This is the casing of a wall-mounted semi-rotary hand pump for diesel and water, used outdoors. Heights are from the wall; the shaft axis is the centre.

- Wing: sweeps Ø165.8 from 15.1 to 94.9 mm, with 0.1 mm play all round
- Shaft: rear journal Ø24.96, from 5.5 to 15.1 mm
- Cover: spigot Ø165.96 × 5, seated at 100 mm; six M8 × 20 screws on Ø190, the first 30° from the inlet, through an 8 mm rim; O-ring 165 × 2 round the spigot
- Divider on the chamber floor: two M8 × 20 screws from behind, 69.1 mm toward the inlet and 29.5 mm either side, reaching 12 mm in; 1 mm washers, Ø14
- Pipes: two opposite ports at 48 mm, sealing faces 149 mm out; gaskets Ø76/46; two M8 bolts each, 86 mm apart
- Wall: two M10 bolts, 218 mm apart, square to the ports
- Load: 2 bar with a factor of 4; suction from 6 m; 92 N m on the lever
- 3,000 a year

The casing needs a true chamber and rear bearing inside a pressure-tight shell with ports and lugs. Sand-cast grey iron gives that shape cheaply, with one core for the hollow.

Chamber, floor, rim and bearing are turned in one chucking, since 0.1 mm of wing play leaves no room for offset axes. The bore is 166 mm and the drum wall 7 mm, which sees 0.2 × 83 / 7 = 2.4 MPa.

The rim is 12.5 mm thick, so the cover screws get 12 mm of thread. A recess Ø171.5 × 1.5 squeezes the O-ring by a quarter while the cover seats on iron.

Behind the divider, spot faces leave 7 mm of wall, and the screw heads stay clear of the building's wall. A bar across the back joins the 16 mm lugs and brings the blind bearing's floor to 5 mm. Each port has a 1.5 mm lip that holds its gasket against suction.

The part in CadQuery (millimetres):

```python
"""Body."""

import cadquery as cq
from math import cos, hypot, radians, sin, sqrt

bore_d, depth, floor_z = 166, 80, 15
swing = 110
lead_in = 0.5  # chamfer on bores and shaft ends
draft = 1.5  # degrees, on cast faces
drum_d, back_z, back_draft = 180, 4, 3
rim_d, rim_t = 212, 12.5
spigot_h = 5
rim_z = floor_z + depth + spigot_h  # the cover seats here, iron on iron, and nowhere else
recess_d = 171.5
recess_h = 1.5
bearing_d, bearing_depth = 25, 10
lug_y, lug_r, lug_t, lug_hole, lug_flare = 109, 17, 16, 11.5, 22
foot = [(35, 0), (32, 78)]  # half width and place of the bar that joins the lugs
web_h, web_gap = 14, 32
port_z, port_x = 48, 149
port_d, port_flare = 38, 45  # the passage widens toward the chamber
neck_d, neck_root_d, neck_from = 58, 66.5, 72
seam_w, seam_h = 1.2, 0.4  # the fettled parting line along the necks
flange_r, ear_r, bolt_y, bolt_hole = 39, 15, 43, 9
flange_t, raised_d, raised_h = 15.5, 75, 4
nut_seat_x = port_x - raised_h - flange_t
nut_seat_d, nut_seat_y, nut_seat_h = 63, 66, 2.5  # the spot faces behind the flanges
screw_r, screw_d, screw_count = 95, 8, 6
back_seat_d, back_seat_z = 22, 8  # spot faces in the back wall, for the divider's screws
gasket_bore, lip_h = 46, 1.5  # a lip in the gasket's bore keeps suction from drawing it in
hinge_at = 34
vee = 90 - swing / 2  # half angle of the divider
vee_seat = 7.5
vee_screw_at = (39.5, -8)
port_planes = [cq.Plane((0, 0, port_z), (0, s, 0), (s, 0, 0)) for s in (-1, 1)]
vee_screws = [
    (
        cq.Location((0, 0, 0), (0, 0, 1), -s * vee)
        * cq.Location((-hinge_at - vee_screw_at[0], s * (vee_screw_at[1] - vee_seat), 0))
    ).toTuple()[0][:2]
    for s in (1, -1)
]


def turned(points, rounds=()):
    """A solid of revolution about z through (radius, z) points; rounds: (index of a point, radius)."""
    section = cq.Sketch().polygon([*points, points[0]])
    for index, radius in rounds:
        section = section.vertices(cq.NearestToPointSelector(points[index])).fillet(radius).reset()
    return cq.Workplane("XZ").placeSketch(section).revolve(360, (0, 0, 0), (0, 1, 0))


def oval():
    """The outline of a two-bolt flange, long along x."""
    lean = (flange_r - ear_r) / bolt_y
    rise = sqrt(1 - lean**2)
    (x1, y1), (x2, y2) = (flange_r * lean, flange_r * rise), (bolt_y + ear_r * lean, ear_r * rise)
    return (
        cq.Workplane("XY")
        .moveTo(x1, y1)
        .lineTo(x2, y2)
        .threePointArc((bolt_y + ear_r, 0), (x2, -y2))
        .lineTo(x1, -y1)
        .threePointArc((0, -flange_r), (-x1, -y1))
        .lineTo(-x2, -y2)
        .threePointArc((-bolt_y - ear_r, 0), (-x2, y2))
        .lineTo(-x1, y1)
        .threePointArc((0, flange_r), (x1, y1))
        .close()
    )


def port():
    """A neck with its flange, along z. The flange's back is a flat cone, for draft."""
    back, face = nut_seat_x - nut_seat_h, port_x - raised_h
    reach = bolt_y + ear_r + 1

    def behind_flange(edge):
        middle = edge.positionAt(0.5)
        return edge.geomType() != "LINE" and middle.z < face - 1 and hypot(middle.x, middle.y) > flange_r - 1

    return (
        oval()
        .extrude(face)
        .intersect(turned([(0, neck_from), (neck_root_d / 2, neck_from), (neck_d / 2, back), (reach, back + 1.2), (reach, face), (0, face)], [(2, 4)]))
        .edges()
        .filter(behind_flange)
        .fillet(1.5)
        .union(cq.Workplane("XY", origin=(0, 0, face)).circle(raised_d / 2).extrude(raised_h))
        .union(cq.Workplane("XY", origin=(0, 0, face)).circle(gasket_bore / 2).extrude(raised_h + lip_h))
    )


def passage(length):
    """The cored way through a neck, along z."""
    return turned([(0, neck_from), (port_flare / 2, neck_from), (port_d / 2, nut_seat_x), (port_d / 2, length), (0, length)])


def feet():
    """The bar across the back with a lug at each end, and a web along each side of a lug."""
    lean = radians(lug_flare)
    touch = (lug_r * cos(lean), lug_y + lug_r * sin(lean))
    root, tip = foot[1][1], lug_y + lug_r
    half_w = foot[0][0] + 1
    side = (
        cq.Workplane("YZ")
        .polyline([(0, 0), (tip + 1, 0), (tip + 1, lug_t - 0.5), (lug_y, lug_t), (root + 6, lug_t + web_h), (0, lug_t + web_h)])
        .close()
        .extrude(half_w, both=True)
    )
    gap = (
        cq.Workplane("XZ", origin=(0, lug_y, lug_t + web_h))
        .placeSketch(cq.Sketch().rect(web_gap, 2 * web_h).vertices().fillet(3).reset())
        .extrude(lug_y - root, taper=draft)
    )
    half = (
        cq.Workplane("XY")
        .moveTo(*foot[0])
        .lineTo(*foot[1])
        .lineTo(*touch)
        .threePointArc((0, tip), (-touch[0], touch[1]))
        .lineTo(-foot[1][0], foot[1][1])
        .lineTo(-foot[0][0], foot[0][1])
        .close()
        .extrude(lug_t + web_h)
        .intersect(side)
        .cut(gap)
        .edges(cq.selectors.BoxSelector((-half_w, lug_y + 1, lug_t - 1), (half_w, tip + 1, lug_t)))
        .fillet(2)
    )
    return half.union(half.mirror("XZ"))


def body_casting():
    """The body's outside, before it is hollowed and drilled."""
    drum, under = drum_d / 2, rim_z - rim_t
    body = turned([(0, back_z - 1), (drum, back_z - 1), (drum, rim_z), (0, rim_z)], [(1, 7)]).rotate((0, 0, 0), (0, 0, 1), 90)
    neck = port().val()
    for plane in port_planes:
        body = body.union(cq.Workplane(obj=neck.moved(plane.location)))
    body = body.edges().filter(lambda e: neck_from < abs(e.Center().x) < drum).fillet(3)

    root, end, back = neck_root_d / 2 + seam_h, neck_d / 2 + seam_h, nut_seat_x - nut_seat_h
    seam = (
        cq.Workplane("XZ", origin=(0, 0, port_z))
        .polyline([(neck_from, -root), (back, -end), (back, end), (neck_from, root)])
        .close()
        .extrude(seam_w / 2, both=True)
    )
    below = (
        cq.Workplane("YZ")
        .polyline([(-drum, 0), (drum, 0), (drum, back_z + back_draft), (0, back_z), (-drum, back_z + back_draft)])
        .close()
        .extrude(drum, both=True)
    )
    rim = turned([(0, under - 3.5), (drum - 1, under - 3.5), (drum + 2, under - 1), (rim_d / 2, under), (rim_d / 2, rim_z), (0, rim_z)], [(3, 2)])
    return body.union(seam).union(seam.mirror("YZ")).cut(below).union(rim).union(feet())


r, pivot, recess_z = bore_d / 2, bearing_d / 2, rim_z - recess_h
part = body_casting().cut(
    turned([(0, floor_z - bearing_depth), (pivot, floor_z - bearing_depth), (pivot, floor_z - lead_in), (pivot + lead_in, floor_z),
            (r, floor_z), (r, recess_z - 0.3), (r + 0.3, recess_z), (recess_d / 2, recess_z), (recess_d / 2, rim_z), (0, rim_z)])
)

way = passage(port_x + lip_h).val()
for plane in port_planes:
    bolts = (
        cq.Workplane(plane)
        .workplane(offset=nut_seat_x)
        .pushPoints([(bolt_y, 0), (-bolt_y, 0)])
        .circle(bolt_hole / 2)
        .extrude(flange_t)
    )
    nut_seats = (
        cq.Workplane(plane)
        .workplane(offset=nut_seat_x - 6)
        .pushPoints([(nut_seat_y, 0), (-nut_seat_y, 0)])
        .circle(nut_seat_d / 2)
        .extrude(6)
    )
    part = part.cut(cq.Workplane(obj=way.moved(plane.location))).cut(bolts).cut(nut_seats)

screws = (
    cq.Workplane("XY", origin=(0, 0, rim_z))
    .polarArray(screw_r, 30, 360, screw_count)
    .circle(screw_d / 2)
    .extrude(-(rim_t + 5))
)
lug_holes = cq.Workplane("XY").pushPoints([(0, lug_y), (0, -lug_y)]).circle(lug_hole / 2).extrude(lug_t + 1)
vee_holes = cq.Workplane("XY").pushPoints(vee_screws).circle(bolt_hole / 2).extrude(floor_z)
back_seats = cq.Workplane("XY").pushPoints(vee_screws).circle(back_seat_d / 2).extrude(back_seat_z)

result = part.cut(screws).cut(lug_holes).cut(vee_holes).cut(back_seats)
```
